Small pivot support for a folding pull handle on a rack module. Each handle has two. Heights are measured from the front face of the bracket on which the support stands.
- The bracket is 2.5 mm thick, with a 4.5 mm hole countersunk to 6.4 mm from behind.
- The handle's pin, 2 mm in diameter, crosses at 13.5 mm.
- The handle ends in a tongue 2.2 mm thick, with its end and one side 2.75 mm from the pin's axis and the corner between them rounded to a radius of 3 mm, so that it can turn. The tongue swings through 90° and must be stopped by these faces. Beyond 5 mm from the axis the handle is a full 5.5 mm rod.
- A 3 mm ball must press on the tongue and be able to rise 0.7 mm into a notch in it. Its spring is 3.1 mm in diameter, about 5.4 mm long as fitted, and gives 9 N.
- Pull along the support: 105 N.
- 16,000 a year, handled bare.

One axial hole can fasten the post, house the spring and guide the ball. A 3.3 mm drill is the core size for M4 and also suits the 3 mm ball and 3.1 mm spring. The hole runs from the foot into the slot, and its first 5.5 mm are tapped. A countersunk M4×6 screw reaches 3.5 mm into the post, and the spring stands on its end.

The slot is 2.5 mm wide for the 2.2 mm tongue. Its floor is at 13.5 − 2.75 = 10.75 mm, where the tongue comes to rest. If the 3.3 mm bore ends level with this floor, the slot's edges stop the ball after 1.5 − √(1.5² − 1.25²) = 0.67 mm, 0.03 mm short of its 0.7 mm. The bore therefore runs on at full diameter to 11.05 mm, 0.3 mm past the floor, and the edges leave the ball 0.67 + 0.3 = 0.97 mm.

The post is 7 mm in diameter and 16.5 mm high. It therefore reaches 3.5 mm sideways and 3 mm forward of the pin's axis, inside the 5 mm at which the thick rod begins. Cheeks 2.25 mm thick remain beside the slot, and the pin bears on them with 105 / (2 × 2 × 2.25) = 12 MPa.

303 stainless turns freely from bar and needs no paint.

CAD program (FreeCAD, mm):

```python
"""Handle post."""

import FreeCAD as App
import Part
from FreeCAD import Vector

HANDLE_D = 5.5
EYE_D = 2.1
POST_D, POST_H, POST_PIN, POST_SLOT, POST_CHAMFER = 7, 16.5, 13.5, 2.5, 0.8
POST_FLOOR = POST_PIN - HANDLE_D / 2
POST_TAP = 5.5
POST_BORE = 3.3
POST_RUN_ON = 0.3  # past the slot's floor, so that the slot's edges don't stop the ball

post = Part.makeCylinder(POST_D / 2, POST_H)
top = [e for e in post.Edges if abs(e.CenterOfMass.z - POST_H) < 1e-4]
post = post.makeChamfer(POST_CHAMFER, top)

slot = Part.makeBox(2 * POST_D, POST_SLOT, POST_H, Vector(-POST_D, -POST_SLOT / 2, POST_FLOOR))
post = post.cut(slot)

eye = Part.makeCylinder(EYE_D / 2, 2 * POST_D, Vector(0, -POST_D, POST_PIN), Vector(0, 1, 0))
post = post.cut(eye)

# tapped M4; the drilled hole runs on into the slot and guides the ball
post = post.cut(Part.makeCylinder(2, POST_TAP))
post = post.cut(Part.makeCylinder(POST_BORE / 2, POST_FLOOR + POST_RUN_ON))

result = post
Part.show(result)
```
